This part closes a palletizer's welded base and carries the slewing ring on which the column turns. Positions are from the slew axis, with x forward.

- Walls support it from below along a 680 mm square with corners of 20 mm radius.
- Ring: the standing inner ring is 471.9 mm outside and 378 inside. Its 18 M14 screws on a 430 mm circle reach 17 mm below its foot. The turning outer ring hangs 8 mm above that foot. The ring needs a flat seat and centring.
- Tilt: about 3 kNm.
- A bundle of twelve cables, about 60 mm thick, rises through the middle and twists.
- A stop slides through at x = -90. Its tongue is 30 × 80 mm, long side across, and travels 56 mm each way along y.
- Two M12 × 1 switches stand at radius 152.2 mm, at 15.8° and 28.2°.

The ring's screws fix the thickness. They reach 17 mm below the ring, so 20 mm plate with a 1 mm deep seat leaves 19 mm to tap. Each screw sees about 1.6 kN from the tilt (4 × 3 kNm / 18 / 430 mm), but its tightening loads the S235 threads far more. At 60 kN, the usual preload of an M14 screw of class 8.8, their 650 mm² of shear area see 92 N/mm², and in plate this thick they yield at about 130. Screws of a higher class must be tightened no harder than that.

The plate is laser-cut, but welding the walls under it will warp it. So the seat, from 372 to 472 mm, is milled afterwards. Its outer edge then centres the ring, and the outer ring still clears the plate by 7 mm.

The stop's slot is 31 × 192 mm: the tongue plus twice its travel, with 0.5 mm of play at each side. The cable hole is 96 mm, which gives the twisting bundle room and takes an edge protector. Between hole and slot 26 mm of plate remains. The switches screw straight into tapped holes.

CAD program (CadQuery, mm):

```python
"""Pedestal top."""

from math import cos, radians, sin, tan
import cadquery as cq

SLEW_RANGE = 165
SLEW_BUFFER_H = 80
SQUEEZE = 0.7  # of a buffer's height is its stroke, and stays clear of all steel
PED = 680
PED_WALL = 8
PED_BEND = 12
TOP_T = 20
RING_SEAT, SEAT_BORE, TOP_BORE = 1, 372, 96
RING_BOLTS = 18
RING_BOLT = 14
RACE_D = 472
INNER_CIRCLE = 430
MODULE = 4
RING_TEETH = 96
PINION_TEETH = 20
BACKLASH = 0.16
RING_BACKLASH = 0.04
MESH_PLAY = 0.04  # backlash left between the column's drive pinion and the inner ring's teeth
DRIVE_R, DRIVE_ANGLE = MODULE * (RING_TEETH - PINION_TEETH) / 2 + (BACKLASH + RING_BACKLASH - MESH_PLAY) / (2 * tan(radians(20))), 202
STOP_R = 90
STOP_TONGUE = (30, 80)
STOP_CORNER = 4
STOP_PLAY = 0.5
STOP_STROKE = SQUEEZE * SLEW_BUFFER_H
SLEW_LIMIT, SLEW_LIMIT_LEAD = SLEW_RANGE + 0.5, 8.3  # the switches see the pinion's washer this many degrees before its middle


def polar(r, angle):
    return r * cos(radians(angle)), r * sin(radians(angle))


def circle(d, count, start=0):
    return [polar(d / 2, start + 360 * k / count) for k in range(count)]


SLEW_LIMITS = [polar(DRIVE_R, DRIVE_ANGLE + s * (SLEW_LIMIT + SLEW_LIMIT_LEAD)) for s in (-1, 1)]

# the slew stop slides in here
stop_slot = (
    cq.Workplane("XY")
    .center(-STOP_R, 0)
    .rect(STOP_TONGUE[0] + 2 * STOP_PLAY, STOP_TONGUE[1] + 2 * STOP_STROKE)
    .extrude(TOP_T)
    .edges("|Z")
    .fillet(STOP_CORNER)
)

# seat and pilot of the inner ring
ring_seat = (
    cq.Workplane("XY", origin=(0, 0, TOP_T - RING_SEAT))
    .circle(RACE_D / 2)
    .circle(SEAT_BORE / 2)
    .extrude(RING_SEAT)
)

top = (
    cq.Workplane("XY", origin=(0, 0, TOP_T))
    .rect(PED, PED)
    .extrude(-TOP_T)
    .edges("|Z")
    .fillet(PED_BEND + PED_WALL)
    .cut(stop_slot)
    .cut(ring_seat)
    .pushPoints([(0, 0)])
    .hole(TOP_BORE)
    .pushPoints(circle(INNER_CIRCLE, RING_BOLTS))
    .hole(RING_BOLT)
    .pushPoints(SLEW_LIMITS)  # M12 x 1 for the limit switches
    .hole(12)
)

result = top
```
